- Carries the moving jaw of a phone clamp and guides it up and down by 35 mm.
- Two upright tubes stand 43 mm apart, with 2.9 mm guide holes in caps whose tops are 56.5 mm above the phone's seat.
- Inside each tube a spring, 4.6 mm clear inside and 58 long, pulls the part down. It pushes on a nut whose upper face is 4 mm below the seat when the jaw is shut. Nothing may stick out below the tubes, which end 7 mm under the seat.
- The jaw is a narrow block 7 mm wide. Its tip is 27.5 mm ahead of the tubes, and it must be held against turning.
- Largest spring force: 15 N in all, at full opening.
- Handled often, sometimes with wet hands. 50 pieces a year.

One bent wire can be guide, crossbar and jaw holder at once. A 2.5 mm wire slides in the 2.9 mm holes and leaves room inside the springs. Stainless 304 needs no coating that sliding would wear off.

Each leg rises through its tube, steps 11 mm forward, runs inward, then turns forward into a narrow loop. The loop's two runs are 7 mm apart and slide into grooves along the jaw's sides, so the jaw can't turn. Every bend has the same 3.5 mm centreline radius, so one bending tool makes them all.

In the worst case the phone presses only on the jaw's tip. Each leg then takes 7.5 N at a distance of 35 mm, or about 262 N mm. Divided by 1.53 mm³ that is about 170 MPa, low for drawn stainless wire.

The legs end 6.5 mm below the phone's seat, half a millimetre inside the tubes. The last 4 mm of each is threaded M2.5 for a round nut.

CAD program (FreeCAD, mm):

```python
"""Clamp wire."""

import math

import FreeCAD as App
import Part
from FreeCAD import Vector

POST_Y = 21.5
WIRE_D = 2.5
WIRE_R = 3.5
WIRE_Z = 59
WIRE_STEP = 11
WIRE_NOSE = 27.5
WIRE_END = -6.5


def fillet_polyline(points, radius):
    """Edges of a polyline with its square corners rounded."""
    edges = []
    start = points[0]
    for before, corner, after in zip(points, points[1:], points[2:]):
        u = (before - corner).normalize() * radius
        v = (after - corner).normalize() * radius
        middle = corner + (u + v) * (1 - math.sqrt(0.5))
        edges.append(Part.LineSegment(start, corner + u).toShape())
        edges.append(Part.Arc(corner + u, middle, corner + v).toShape())
        start = corner + v
    edges.append(Part.LineSegment(start, points[-1]).toShape())
    return edges


near = [
    Vector(0, -POST_Y, WIRE_END),
    Vector(0, -POST_Y, WIRE_Z),
    Vector(WIRE_STEP, -POST_Y, WIRE_Z),
    Vector(WIRE_STEP, -WIRE_R, WIRE_Z),
    Vector(WIRE_NOSE - WIRE_R, -WIRE_R, WIRE_Z),
]
far = [Vector(p.x, -p.y, p.z) for p in near[::-1]]
nose = Part.Arc(near[-1], Vector(WIRE_NOSE, 0, WIRE_Z), far[0]).toShape()
path = Part.Wire(fillet_polyline(near, WIRE_R) + [nose] + fillet_polyline(far, WIRE_R))

profile = Part.Wire([Part.makeCircle(WIRE_D / 2, near[0], Vector(0, 0, 1))])
wire = path.makePipeShell([profile], True, False)

result = wire
Part.show(result)
```
